Design the pin on which a robot's wheel-carrying see-saw turns.

- Two upright plates of the see-saw, 10 mm thick outboard and 8 mm inboard, stand 29 mm apart. Both have a 16 mm reamed hole, chamfered 0.5 mm at both mouths.
- Between them is a fixed block with two composite bushes of 16 mm bore.
- The pin must turn with the see-saw, so that only the bushes wear.
- Load: 1.6 kN across the pin, midway between the plates. Motion: 2° each way, many times an hour, without lubrication.
- A drive belt runs 2.75 mm outboard of the outer plate.
- A guard wall slides up and down 3 mm inboard of the inner plate.
- The pin goes in from outboard once the block is between the plates, and must not creep out.
- Quantity: 200 a year.

Once both plates bear, the pin works as a short beam. With 1.6 kN in the middle of 38 mm between plate centres, bending is 15 N m, or 38 MPa in a 16 mm section. But the pin has 0.04 mm of play in the inner plate, and until that is taken up the outer one carries it alone: 1.6 kN at 19 mm is 30 N m, or 76 MPa. Strength is easy even so; wear in dry bushes sets the surface. I turn it from 42CrMo4, harden it where it runs and grind it.

The first 10 mm under the head are 16.03 mm in diameter, a press fit in the outer plate, so the pin turns with the see-saw and can't creep. The other 37 mm are 15.96 mm. That runs freely in the bushes and slides into the inner plate, so only one seat has to be pressed.

The head stops the pin at the right depth. It is 22 mm across but only 1.5 thick, which leaves 1.25 mm to the belt. The far end finishes flush with the inner plate, clear of the sliding guard. A half-millimetre chamfer leads the tip in, and the one on the outer plate's hole leads in the press seat.

The model, in CadQuery:

```python
"""Rocker pin."""

import cadquery as cq

PRESS, PLAY = 0.03, 0.04  # on a shaft's diameter
LEAD_IN = 0.5
PIN_D = 16
PIN_HEAD_D = 22
FLAT_HEAD = 1.5  # thin, to clear the belt
CHEEK_X = 155
CARRIER_X = 192
CARRIER_T = 10


def pin_profile(head_d, head, steps):
    """Half section of a headed pin: the head lies under z = 0, then each (diameter, length) in turn; both ends are chamfered."""
    corners, z = [(0, -head), (head_d - 2 * LEAD_IN, -head), (head_d, LEAD_IN - head), (head_d, 0)], 0
    for d, length in steps:
        corners += [(d, z), (d, z + length)]
        z += length
    return corners[:-1] + [(d, z - LEAD_IN), (d - 2 * LEAD_IN, z), (0, z)]


ROCKER_PIN = [(PIN_D + PRESS, CARRIER_T), (PIN_D - PLAY, CARRIER_X - CHEEK_X)]
profile = pin_profile(PIN_HEAD_D, FLAT_HEAD, ROCKER_PIN)

result = (
    cq.Workplane("XZ")
    .polyline([(d / 2, z) for d, z in profile])
    .close()
    .revolve(360, (0, 0, 0), (0, 1, 0))
)
```
